We need the central body of a waterproof steering servo, 40.5 x 20 mm in plan, 1,500 a year. Heights are from the closed servo's underside, x from its centre. The upper housing joins at 23.5 mm and the cover at 1.6 mm, each joint with a 0.5 mm skirt and a 0.7 mm sealing cord. In the middle plane stand an 11 x 3 mm bearing (x -10, top at 21.8), a 2.5 mm gear pin (x 0.8, foot at 19) with a 15.7 mm wheel just above 21.8, and a hot 17 x 15 mm motor (x 9.95, face at 18.8) under a 13.5 mm pin carrier. A potentiometer bolts on at 15 under the bearing, and a board's top lies at 3.2. The motor has a 5 mm boss and three M1.6 threads 4.5 mm from its axis, towards +x and ±y; the potentiometer has an 8 mm boss and M1.6 screws at y ±6.5; the board has a 1.6 mm hole at -13.2, 6.1. M2 screws pass at ±17.35, ±7.1. A flat lead leaves the -x end at 5.5. At stall the bearing pushes 355 N and the pin 300 N. A 3 mm wide arm, from 22.2 up and reaching 7.25 mm from the bearing's axis, must be stopped 95 degrees each way from -x against 4.24 N m.

The body must hold seats in line, carry heat and stop the arm, so it is milled from 6061-T6 and anodised with the seats masked. Bearing seat, pin seat and carrier seat are all cut from above in one set-up, which keeps the gear centres true. The 5 mm hole that centres the motor sets the first mesh, so it too must be bored from above in that set-up; only its chamfer is cut from below. The lower pin seat is 2.49 mm, a press fit, and sees 300 / (2.5 x 2.3) = 52 MPa on the length left between its chamfer and the pin's rounded end. A 2.3 mm pilot below it leaves the ledge that the pin lands on.

The motor bore is 17.1 mm, close enough for thermal paste, with 1.45 mm of wall at the sides. Two shoulders left standing in the gear deck are the stops. The arm bears on about 1.15 x 2.9 mm at 6.2 mm radius, which is 205 MPa at stall, below the alloy's yield.

The upper spigot has a 0.55 mm step, so the cord is squeezed endwise by 0.15 mm. Below, a 1.5 mm peg locates the board. The lead's slot in the end wall is countersunk, so that its seal can lie flush.

CAD program (FreeCAD, mm):

```python
"""Middle case. Names that begin with Z_ are heights above the closed servo's underside; the part's own origin lies at the lower seam, 1.6 mm above it."""

import math
import FreeCAD as App
import Part
from FreeCAD import Vector

LENGTH, WIDTH, CORNER = 40.5, 20, 2
Z_UPPER_SEAM, Z_LOWER_SEAM = 23.5, 1.6  # the joints with the upper housing and with the cover
LEAD_IN, SMALL_LEAD_IN = 0.3, 0.15  # the small one where the wall is thin; the piece that goes in is then chamfered too
SKIRT, SPIGOT_HIGH, SPIGOT_CORNER, SPIGOT_PLAY, SEAM_GAP = 0.5, 1.6, 1.5, 0.03, 0.05
RING_INSET = 1.4
RING_STEP = 0.55
Z_MIDDLE_FACE, Z_MIDDLE_TOP = Z_LOWER_SEAM + SPIGOT_HIGH, Z_UPPER_SEAM + SPIGOT_HIGH
Z_UPPER_SHOULDER = Z_UPPER_SEAM - SEAM_GAP
SCREW_INSET = 2.9
SCREW_CLEAR = 2.2
SCREW_X, SCREW_Y = LENGTH / 2 - SCREW_INSET, WIDTH / 2 - SCREW_INSET
SCREWS = [(x, y) for x in (-SCREW_X, SCREW_X) for y in (-SCREW_Y, SCREW_Y)]
SMALL_D = 1.6
SMALL_CLOSE = 1.7
SMALL_DRILL = 1.25
DRILL_ANGLE = 140
MOTOR_SHIFT = 0.4
SHIFT = 0.5
MOTOR_PINION = dict(module=0.3, count=10, shift=MOTOR_SHIFT)
WHEEL_1 = dict(module=0.3, count=51, shift=-MOTOR_SHIFT)
PINION_3 = dict(module=0.4, count=13, shift=SHIFT)
OUTPUT_WHEEL = dict(module=0.4, count=41, shift=-SHIFT)
OUTPUT_X = -10
CENTRE_X = OUTPUT_X + PINION_3["module"] * (PINION_3["count"] + OUTPUT_WHEEL["count"]) / 2
MOTOR_X = CENTRE_X + MOTOR_PINION["module"] * (MOTOR_PINION["count"] + WHEEL_1["count"]) / 2  # the end pin stands over the motor
FACE_1, FACE_2, FACE_3, OUTPUT_FACE = 1.2, 1.6, 3, 5
END_PLAY, GAP, CLEAR = 0.2, 0.35, 0.2  # of the gears on their pins; above a wheel that can rise by it; elsewhere
NOSE = 0.15
SHAFT_PLAY = 0.1  # end play of the output shaft
Z_DECK = 21.8  # floor of the gear room
Z_WHEEL_1 = Z_DECK + NOSE
Z_WHEEL_1_TOP = Z_WHEEL_1 + FACE_1
Z_WHEEL_2 = Z_WHEEL_1_TOP + GAP
Z_WHEEL_2_TOP = Z_WHEEL_2 + FACE_2
Z_OUTPUT_WHEEL = Z_WHEEL_2_TOP + 2 * NOSE
Z_OUTPUT_WHEEL_TOP = Z_OUTPUT_WHEEL + OUTPUT_FACE
Z_WHEEL_3 = Z_OUTPUT_WHEEL_TOP + SHAFT_PLAY + NOSE
Z_WHEEL_3_TOP = Z_WHEEL_3 + FACE_3
Z_CEILING = Z_WHEEL_3_TOP + NOSE + END_PLAY
CENTRE_PIN = dict(d=2.5, length=17.8)
PIN_DEEP = 2.8
PIN_PRESS = 0.01
REAM_STOCK = 0.2
Z_CENTRE_PIN = Z_CEILING + PIN_DEEP - CENTRE_PIN["length"]
TRAVEL = 95  # from neutral to each stop; the controller uses 90 of it
LUG_WIDTH = 3
SHOULDER_CORNER = 1.3
LOWER_BEARING = dict(bore=5, d=11, width=3)
BEARING_PRESS = 0.01  # N7 seats in aluminium
LOWER_SEAT_D = LOWER_BEARING["d"] - BEARING_PRESS
Z_LOWER_BEARING = Z_DECK - LOWER_BEARING["width"]
ROOM_CORNER = 2.1
MOTOR_BORE = 17.1
Z_MOTOR_FACE = Z_CENTRE_PIN - CLEAR
PILOT_D = 5
MOTOR_SCREW_R = 4.5
KEY_HOLE, BRIDGE_HOLES = (MOTOR_SCREW_R, 0), [(0, side * MOTOR_SCREW_R) for side in (-1, 1)]  # from the motor's axis: three holes fit one way only
MOTOR_HOLES = [KEY_HOLE, *BRIDGE_HOLES]
DECK_ROOM = 16.1
BRIDGE_SEAT = 13.5
Z_BRIDGE, Z_BRIDGE_TOP = Z_DECK - 1, Z_WHEEL_1_TOP
Z_SENSOR = 15  # the deck's underside
SENSOR_HOLE_D = 8
SENSOR_SCREW_Y = 6.5
Z_SENSOR_TAP, Z_SENSOR_DRILL = 17.8, 18.4
WALL, POST_D, ROOM_END_X, HIGH_ROOM_X, PIN_RIB = 1.8, 4.2, 2.6, (-4.5, 1.4), 5
BOARD_THICK = 1
PEG_AT = (-13.2, 6.1)
PEG_D = 1.5
Z_BOARD = Z_MIDDLE_FACE - BOARD_THICK
Z_LEAD, LEAD_SLOT, SLOT_SINK = 5.5, (5.4, 2.6), 0.6
TOL = 0.001


def upright_edges(prism):
    return [e for e in prism.Edges if e.BoundBox.ZLength > 0.1]


def rounded_box(length, width, height, corner, corner_point):
    box = Part.makeBox(length, width, height, corner_point)
    return box.makeFillet(corner, upright_edges(box))


def hole(d, start, end, lead_in=0, point=False, at=((0, 0),)):
    """Cutters for upright holes from height start to height end, with a chamfer at the start and perhaps a drill's point."""
    way, r = (1 if end > start else -1), d / 2
    mouth = [(r + lead_in, start), (r, start + way * lead_in)] if lead_in else [(r, start)]
    section = [(0, start), *mouth, (r, end)]
    if point:
        section.append((0, end + way * r / math.tan(math.radians(DRILL_ANGLE / 2))))
    else:
        section.append((0, end))
    points = [Vector(x, 0, z) for x, z in section]
    face = Part.Face(Part.makePolygon(points + points[:1]))
    cutter = face.revolve(Vector(0, 0, 0), Vector(0, 0, 1), 360)
    return Part.makeCompound([cutter.translated(Vector(x, y, 0)) for x, y in at])


def case_block(height, inset=0):
    return rounded_box(
        LENGTH - 2 * inset, WIDTH - 2 * inset, height, max(CORNER - inset, SPIGOT_CORNER),
        Vector(inset - LENGTH / 2, inset - WIDTH / 2, 0),
    )


def deck_room(height):
    """Room for wheel 1, the lower bearing and the swing of the lug. The two shoulders that stay standing are the end stops."""
    stop = math.radians(TRAVEL)
    near_x = LUG_WIDTH / 2 / math.sin(stop)
    far_x = (LUG_WIDTH / 2 - DECK_ROOM * math.cos(stop)) / math.sin(stop)
    shoulders = Part.Face(Part.makePolygon([
        Vector(near_x, 0, 0),
        Vector(far_x, -DECK_ROOM, 0),
        Vector(DECK_ROOM, -DECK_ROOM, 0),
        Vector(DECK_ROOM, DECK_ROOM, 0),
        Vector(far_x, DECK_ROOM, 0),
        Vector(near_x, 0, 0),
    ])).extrude(Vector(0, 0, height))
    swing = Part.makeCylinder(DECK_ROOM / 2, height).cut(shoulders)
    corners = [e for e in upright_edges(swing) if e.CenterOfMass.x > 0 and abs(e.CenterOfMass.y) > LUG_WIDTH]
    swing = swing.makeFillet(SHOULDER_CORNER, corners)
    swing.translate(Vector(OUTPUT_X, 0, 0))
    seat = Part.makeCylinder(LOWER_SEAT_D / 2 + LEAD_IN, height, Vector(OUTPUT_X, 0, 0))
    wheel = Part.makeCylinder(DECK_ROOM / 2, height, Vector(CENTRE_X, 0, 0))
    return swing.fuse(seat).fuse(wheel).removeSplitter()


def electronics_room(height):
    """The room beside the motor, between the two screw posts; one post is longer and carries the peg."""
    room = Part.makeBox(
        ROOM_END_X + LENGTH / 2 - WALL, WIDTH - 2 * WALL, height,
        Vector(WALL - LENGTH / 2, WALL - WIDTH / 2, 0),
    )
    round_post = Part.makeCylinder(POST_D / 2, height, Vector(-SCREW_X, -SCREW_Y, 0))
    round_post.rotate(Vector(-SCREW_X, -SCREW_Y, 0), Vector(0, 0, 1), 180)  # keeps its seam out of the room
    post = (PEG_AT[0] + PEG_D / 2 + LEAD_IN, SCREW_Y - POST_D / 2)
    long_post = Part.makeBox(WIDTH, WIDTH, height, Vector(post[0] - WIDTH, post[1], 0))
    room = room.cut(round_post).cut(long_post)
    corners = [
        e for e in upright_edges(room)
        if math.hypot(e.CenterOfMass.x - post[0], e.CenterOfMass.y - post[1]) > 0.1
    ]
    return room.makeFillet(ROOM_CORNER, corners)


def high_room(height):
    """Two pockets that rise 3.8 mm into the deck, with a rib between them under the centre pin."""
    wide = (WIDTH - PIN_RIB) / 2 - WALL - CLEAR
    return Part.makeCompound([
        rounded_box(HIGH_ROOM_X[1] - HIGH_ROOM_X[0], wide, height, ROOM_CORNER + 0.4, Vector(HIGH_ROOM_X[0], y, 0))
        for y in (-PIN_RIB / 2 - wide, PIN_RIB / 2)
    ])


def lead_slot(x, z):
    """The slot for the lead, through the end wall from x, with its middle at height z."""
    r = LEAD_SLOT[1] / 2
    y = LEAD_SLOT[0] / 2 - r
    outline = [
        Part.LineSegment(Vector(x, -y, z - r), Vector(x, y, z - r)),
        Part.Arc(Vector(x, y, z - r), Vector(x, y + r, z), Vector(x, y, z + r)),
        Part.LineSegment(Vector(x, y, z + r), Vector(x, -y, z + r)),
        Part.Arc(Vector(x, -y, z + r), Vector(x, -y - r, z), Vector(x, -y, z - r)),
    ]
    return Part.Face(Part.Wire([c.toShape() for c in outline])).extrude(Vector(WALL, 0, 0))


def on_motor(places):
    return [(MOTOR_X + x, y) for x, y in places]


base, output, centre, motor = Z_LOWER_SEAM, [(OUTPUT_X, 0)], [(CENTRE_X, 0)], [(MOTOR_X, 0)]
sensor_screws = [(OUTPUT_X, side * SENSOR_SCREW_Y) for side in (-1, 1)]

# The spigot with its step above, the skirt round the cover below
middle = case_block(Z_UPPER_SHOULDER - base)
middle = middle.fuse(case_block(Z_MIDDLE_TOP - RING_STEP - base, SKIRT + SPIGOT_PLAY))
middle = middle.fuse(case_block(Z_MIDDLE_TOP - base, RING_INSET)).removeSplitter()
middle = middle.cut(case_block(Z_MIDDLE_FACE - base, SKIRT)).removeSplitter()
skirt_mouth = [
    e for e in middle.Edges
    if e.CenterOfMass.z < TOL
    and all(abs(v.X) < LENGTH / 2 - SKIRT + TOL and abs(v.Y) < WIDTH / 2 - SKIRT + TOL for v in e.Vertexes)
]
middle = middle.makeChamfer(LEAD_IN, skirt_mouth)

# From above: gear room, seat of the bridge, lower bearing, centre pin
middle = middle.cut(deck_room(Z_MIDDLE_TOP - Z_DECK).translated(Vector(0, 0, Z_DECK - base)))
middle = middle.cut(hole(DECK_ROOM, Z_MIDDLE_TOP - base, Z_BRIDGE_TOP - base, at=motor))
middle = middle.cut(hole(BRIDGE_SEAT, Z_BRIDGE_TOP - base, Z_BRIDGE - base, LEAD_IN, at=motor))
middle = middle.cut(hole(LOWER_SEAT_D, Z_DECK - base, Z_LOWER_BEARING - base, LEAD_IN, at=output))
middle = middle.cut(hole(SENSOR_HOLE_D, Z_SENSOR - base, Z_LOWER_BEARING - base, LEAD_IN, at=output))
middle = middle.cut(hole(CENTRE_PIN["d"] - REAM_STOCK, Z_DECK - base, Z_SENSOR - base, at=centre))
middle = middle.cut(hole(CENTRE_PIN["d"] - PIN_PRESS, Z_DECK - base, Z_CENTRE_PIN - base, LEAD_IN, at=centre))

# From below: the motor's cradle, the room of the electronics and the board's peg; the motor's 5 mm hole is bored from above and only chamfered from here
middle = middle.cut(hole(MOTOR_BORE, Z_MIDDLE_FACE - base, Z_MOTOR_FACE - base, SMALL_LEAD_IN, at=motor))
middle = middle.cut(hole(PILOT_D, Z_MOTOR_FACE - base, Z_BRIDGE - base, LEAD_IN, at=motor))
middle = middle.cut(hole(SMALL_CLOSE, Z_MOTOR_FACE - base, Z_BRIDGE - base, at=on_motor(MOTOR_HOLES)))
middle = middle.cut(electronics_room(Z_SENSOR - base))
middle = middle.cut(high_room(Z_MOTOR_FACE - base))
middle = middle.cut(hole(SMALL_DRILL, Z_SENSOR - base, Z_SENSOR_DRILL - base, point=True, at=sensor_screws))
middle = middle.cut(hole(SMALL_D, Z_SENSOR - base, Z_SENSOR_TAP - base, at=sensor_screws))
middle = middle.cut(hole(SCREW_CLEAR, 0, Z_MIDDLE_TOP - base, at=SCREWS))
peg = Part.makeCylinder(PEG_D / 2, BOARD_THICK, Vector(*PEG_AT, Z_BOARD - base))
peg = peg.makeChamfer(LEAD_IN, [e for e in peg.Edges if e.CenterOfMass.z < Z_BOARD - base + TOL])
middle = middle.fuse(peg)

# From the end: the grommet's slot, countersunk
middle = middle.cut(lead_slot(-LENGTH / 2, Z_LEAD - base)).removeSplitter()
slot_mouth = [
    e for e in middle.Edges
    if e.CenterOfMass.x < -LENGTH / 2 + TOL
    and abs(e.CenterOfMass.z - (Z_LEAD - base)) < LEAD_SLOT[1] / 2 + TOL
]
middle = middle.makeChamfer(SLOT_SINK, slot_mouth)

result = middle
Part.show(result)
```
